- Holds the speech capsule through which a rescue robot talks with survivors, and directs its sound.
- Datum: the middle of the clamp that carries it; forward along the horn's axis is positive.
- Clamp: 100.1 mm bore, from -14 to +14.
- Capsule: M30 × 1.5 neck 14 mm long, entering from the front. Its 40 mm shoulder, with an O-ring, seats at +62.
- Rear cap: M97 × 1 outside thread; its rim meets this part at -42. Behind the thread it carries a 95 × 1.5 O-ring in a groove of 95 mm diameter.
- The capsule's lead leaves downward at -28, through a grommet for a 6 mm hole.
- The deck lies 72 mm below the axis.
- Must keep water out at 1 m depth; exposed to mud and rain.
- 60 a year.

Clamp, cap and capsule all ask for round seats on one axis, so the horn is turned from 6061 bar in two chuckings. At 60 a year this needs no spinning or casting tools.

The body is 100 mm outside with a 2 mm wall. A web 4.5 mm thick closes it at +62, with the M30 × 1.5 thread for the capsule and a flat seat for its O-ring. Ahead of it, the horn flares to a 138 mm mouth at +96, which stays 3 mm above the deck's level. The flare's inside is a straight cone, from 84 mm at +62 to 132 mm at +96, which leaves over 3 mm of wall. With an inside that bulges outward in an 80 mm arc between the same ends, the wall would thin to 0.7 mm at +80, 1.3 mm less than the body's, and a knock would dent or tear it.

At the rear, the O-ring seals on a plain land of 97.3 mm, behind the thread. There the 1.5 mm cord is squeezed to 1.15 mm. A short cone at the edge leads it in without cutting it. The 6 mm lead hole lies behind the clamp and inside the sealed room. The outside is polished and chrome plated.

CAD program (build123d, mm):

```python
"""Horn. z runs along the horn, toward its mouth; y is up. The clamp's middle, the brief's datum, lies at z = -16."""

from build123d import *

HORN_R = 50
HORN_X0 = -58
HORN_X1 = 80
MOUTH_R = 69
HORN_THREAD = 97
THROAT_X = 46
HORN_LEAD_X = -44
THROAT_T = 4.5
THROAT_R = 42
CAPSULE_THREAD = 30
HORN_RING, HORN_LAND, HORN_LEAD_IN = 95, 3.5, (0.4, 1)  # the cap's O-ring seals on a plain land behind the thread: its bore, the land's depth, rise and run of the lead-in
HORN_BUSH = (6, 2.5, 2.6)
RING_GROOVE = (2, 1.15)
DOWN = (Align.CENTER, Align.CENTER, Align.MAX)
CUT = Mode.SUBTRACT


def spot(x, y, z, way=(0, 0, 1)):
    """A screw's or hole's place: on the face, its z pointing out of the material."""
    return Plane((x, y, z), z_dir=way).location


def drill(places, d, depth):
    with Locations(*places):
        Cylinder(d / 2, depth, align=DOWN, mode=CUT)


inside, neck, land, (rise, run) = HORN_THREAD / 2, 40, HORN_RING / 2 + RING_GROOVE[1], HORN_LEAD_IN
with BuildPart() as horn:
    with BuildSketch(Plane.XZ):
        with BuildLine():
            Polyline((MOUTH_R - 3, HORN_X1), (MOUTH_R - 0.8, HORN_X1), (MOUTH_R, HORN_X1 - 0.8), (MOUTH_R, HORN_X1 - 4))
            RadiusArc((MOUTH_R, HORN_X1 - 4), (HORN_R, neck), -60)
            Polyline((HORN_R, neck), (HORN_R, HORN_X0 + 0.5), (HORN_R - 0.5, HORN_X0), (land + rise, HORN_X0), (land, HORN_X0 + run), (land, HORN_X0 + HORN_LAND),
                     (inside, HORN_X0 + HORN_LAND), (inside, HORN_X0 + 8.5), (inside - 0.5, HORN_X0 + 8.5), (inside - 0.5, THROAT_X - THROAT_T),
                     (CAPSULE_THREAD / 2, THROAT_X - THROAT_T), (CAPSULE_THREAD / 2, THROAT_X), (THROAT_R, THROAT_X))
            Line((THROAT_R, THROAT_X), (MOUTH_R - 3, HORN_X1))  # a straight cone keeps the flare's wall over 3 thick
        make_face()
    revolve(axis=Axis.Z)
    drill([spot(0, -HORN_R, HORN_LEAD_X, (0, -1, 0))], HORN_BUSH[0], 5)  # for the lead

result = horn.part
```
